Springs inside a housing help a robot's shoulder hold its load. This part carries their pull out to the arm, millions of times. Lengths are from the piston's seat.

- Piston: a round seat of 60 diameter at 0, with four 11 mm holes on a 36 circle for screws from behind.
- Eye: its flat end bears at 552, round a thread M36 × 3 that is 41 deep.
- Between them it slides through two composite bushes of 60 bore, with a stroke of about 234.
- Pull: 25 to 42 kN in every cycle. The joint at the eye must never open.
- The eye is tightened with 700 N m after the springs are in.
- The outer end works in the open, among spatter and oil mist.
- 1,500 a year.

The joint at the eye decides most of it. Tightening with 700 N m gives about 700 / (0.2 × 0.036) = 97 kN of preload, more than twice the highest pull, so the shoulder stays shut and the thread sees little of the cycle. A relief 31.6 mm across and 8 wide, with 1.5 mm corners, lies between shoulder and thread; there the preload makes 124 MPa. To hold the rod against that torque, two flats 55 mm apart are milled just below the shoulder.

At the piston end, four M10 threads, 22 deep, share the 42 kN at 10.5 kN each.

The rod is turned from 42CrMo4 between chuck and centre. Its diameter is ground to 59.94 mm to run freely in the bushes, and hard-chromed against rust and scoring.

The part in build123d (millimetres):

```python
"""Pull rod."""

import math
from collections import namedtuple
from build123d import *

LEAD = 1  # lead-in of bores, spigots and shaft ends
COUNTERSINK = 13.44  # ISO 10642, M6
ROD_D = 60
ROD_L = 552
PISTON_BOLTS = (18, 4, 45)
ROD_STUD = (36, 36)
PLANES = {"x": Plane.YZ, "y": Plane.XZ, "z": Plane.XY}
Facing = namedtuple("Facing", "name side circles top level rim", defaults=[0])  # a flat face within an outline, or only a rim so wide
Spigot = namedtuple("Spigot", "name side centre outside d top level")  # a face round a raised pilot
Slots = namedtuple("Slots", "name side radius arcs width top level")  # curved round the axis; arcs: (from, to) in degrees
Holes = namedtuple("Holes", "name side points level d depth kind", defaults=["drill"])  # kind: drill, sink (with the drill's point), countersunk, tap or ream


def spot(axis, across, level):
    """The point at a level along an axis; across is (y, z), (x, z) or (x, y)."""
    u, v = across
    return Vector({"x": (level, u, v), "y": (u, level, v), "z": (u, v, level)}[axis[-1]])


def sign(side):
    return -1 if side[0] == "-" else 1


def way(side):
    return spot(side, (0, 0), sign(side))


def polar(radius, angle, centre=(0, 0)):
    return centre[0] + radius * math.cos(math.radians(angle)), centre[1] + radius * math.sin(math.radians(angle))


def ring(radius, count, first=0, centre=(0, 0)):
    return [polar(radius, first + 360 * k / count, centre) for k in range(count)]


def inset(circles, by):
    return [(u, v, r - by) for u, v, r in circles]


def oblong(centre, length, width, radius):
    """The corner circles of a rounded rectangle."""
    return [(centre[0] + a * (length / 2 - radius), centre[1] + b * (width / 2 - radius), radius) for a, b in ((1, 1), (-1, 1), (-1, -1), (1, -1))]


def tangents(circles):
    """For each circle of an outline (anticlockwise), the angles at which its arc starts and ends."""
    leaves = [math.degrees(math.atan2(b[1] - a[1], b[0] - a[0]) - math.acos((a[2] - b[2]) / math.dist(a[:2], b[:2]))) for a, b in zip(circles, circles[1:] + circles[:1])]
    return [(start, start + (end - start) % 360) for start, end in zip(leaves[-1:] + leaves, leaves)]


def belt(circles):
    """The face inside a belt that is laid round circles (u, v, radius)."""
    arcs = [[polar(r, angle, (u, v)) for angle in (a, (a + b) / 2, b)] for (u, v, r), (a, b) in zip(circles, tangents(circles))]
    with BuildSketch() as face:
        with BuildLine():
            for arc, after in zip(arcs, arcs[1:] + arcs[:1]):
                ThreePointArc(*arc)
                Line(arc[2], after[0])
        make_face()
    return face.sketch


def band(circles, width):
    with BuildSketch() as face:
        add(belt(circles))
        add(belt(inset(circles, width)), mode=Mode.SUBTRACT)
    return face.sketch


def arc_slot(radius, start, end, width):
    with BuildSketch() as face:
        SlotArc(Edge.make_circle(radius, start_angle=start, end_angle=end), width)
    return face.sketch


def laid(sketch, axis, level):
    return (Pos(spot(axis, (0, 0), level)) * PLANES[axis[-1]].location * sketch).face()


def slab(sketch, axis, start, end):
    """A sketch extruded along an axis, from one level to another."""
    return Solid.extrude(laid(sketch, axis, start), spot(axis, (0, 0), end - start))


def revolved(profile, axis="z", centre=(0, 0)):
    """A closed profile of (radius, level) revolved about an axis."""
    with BuildPart() as body:
        with BuildSketch(Plane.XZ):
            Polygon(*profile, align=None)
        revolve(axis=Axis.Z)
    return (Plane(spot(axis, centre, 0), z_dir=way(axis[-1])).location * body.part).solid()


def drum(profile, axis="z", centre=(0, 0)):
    """A solid of revolution whose profile is closed along the axis."""
    return revolved([(0, profile[0][1]), *profile, (0, profile[-1][1])], axis, centre)


def rod(d, start, end, axis="z", centre=(0, 0)):
    return Solid.make_cylinder(d / 2, abs(end - start), Plane(spot(axis, centre, min(start, end)), z_dir=way(axis[-1])))


def cuts(features):
    """What the machining takes away."""
    solids = []
    for f in features:
        up = sign(f.side)
        if isinstance(f, Facing):
            solids.append(slab(band(f.circles, f.rim) if f.rim else belt(f.circles), f.side, f.level, f.top))
        elif isinstance(f, Spigot):
            r, above = f.d / 2, f.top + up
            solids.append(revolved([(r, f.level), (r, f.top - up * LEAD), (r - LEAD - 1, above), (f.outside / 2, above), (f.outside / 2, f.level)], f.side, f.centre))
        elif isinstance(f, Slots):
            solids += [slab(arc_slot(f.radius, *arc, f.width), f.side, f.level, f.top) for arc in f.arcs]
        elif isinstance(f, Holes) and f.kind == "sink":
            solids += [drum([(f.d / 2, f.level), (f.d / 2, f.level - up * f.depth), (0.1, f.level - up * (f.depth + 0.3 * f.d))], f.side, p) for p in f.points]
        elif isinstance(f, Holes) and f.kind == "countersunk":
            solids += [drum([(COUNTERSINK / 2, f.level), (f.d / 2, f.level - up * (COUNTERSINK - f.d) / 2), (f.d / 2, f.level - up * f.depth)], f.side, p) for p in f.points]
        elif isinstance(f, Holes):
            solids += [rod(f.d, f.level, f.level - up * f.depth, f.side, p) for p in f.points]
        else:
            profile = [(f.steps[0][0] / 2, f.top), (f.steps[0][0] / 2, f.steps[0][1])]
            for (_, mouth), (d, floor) in zip(f.steps, f.steps[1:]):
                profile += [(d / 2 + LEAD, mouth), (d / 2, mouth - up * LEAD), (d / 2, floor)]
            solids += [drum(profile, f.side, p) for p in f.points]
    return solids


Turned = namedtuple("Turned", "outside inside", defaults=[()])  # (radius, z), both with z rising


def stepped(start, *steps, edge=0.5, hollow=False):
    """An outline through steps of (diameter, end), with each outside corner broken."""
    out = -1 if hollow else 1
    radii = [-out * math.inf, *(d / 2 for d, _ in steps), -out * math.inf]
    ends, points = [start, *(z for _, z in steps)], []
    for before, r, after, a, b in zip(radii, radii[1:], radii[2:], ends, ends[1:]):
        points += [(r - out * edge, a), (r, a + edge)] if out * (r - before) > edge else [(r, a)]
        points += [(r, b - edge), (r - out * edge, b)] if out * (r - after) > edge else [(r, b)]
    return points


def turned(shape):
    return revolved([*shape.outside, *shape.inside[::-1]]) if shape.inside else drum(shape.outside)


ROD_FIT = ROD_D - 0.06  # f7
ROD_SHAPE = Turned(stepped(0, (ROD_FIT, ROD_L), (ROD_STUD[0], ROD_L + ROD_STUD[1]), edge=LEAD))
ROD_RELIEF = (31.6, 8, 1.5)  # DIN 76: diameter, width, corner radius
ROD_HOLES = [Holes("piston screws", "-z", ring(*PISTON_BOLTS), 0, 10, 22, "tap")]
ROD_FLATS = [Facing("spanner flat", side, oblong((0, ROD_L - 7), 56, 24, 9), sign(side) * (ROD_D / 2 + 1), sign(side) * 27.5) for side in ("+x", "-x")]

d, width, corner = ROD_RELIEF
with BuildPart() as piece:
    add(turned(ROD_SHAPE))
    with BuildSketch(Plane.XZ):
        with Locations((d, ROD_L + width / 2)):
            RectangleRounded(d, width, corner)
    revolve(axis=Axis.Z, mode=Mode.SUBTRACT)
    add(cuts(ROD_HOLES + ROD_FLATS), mode=Mode.SUBTRACT)

result = piece.part
```
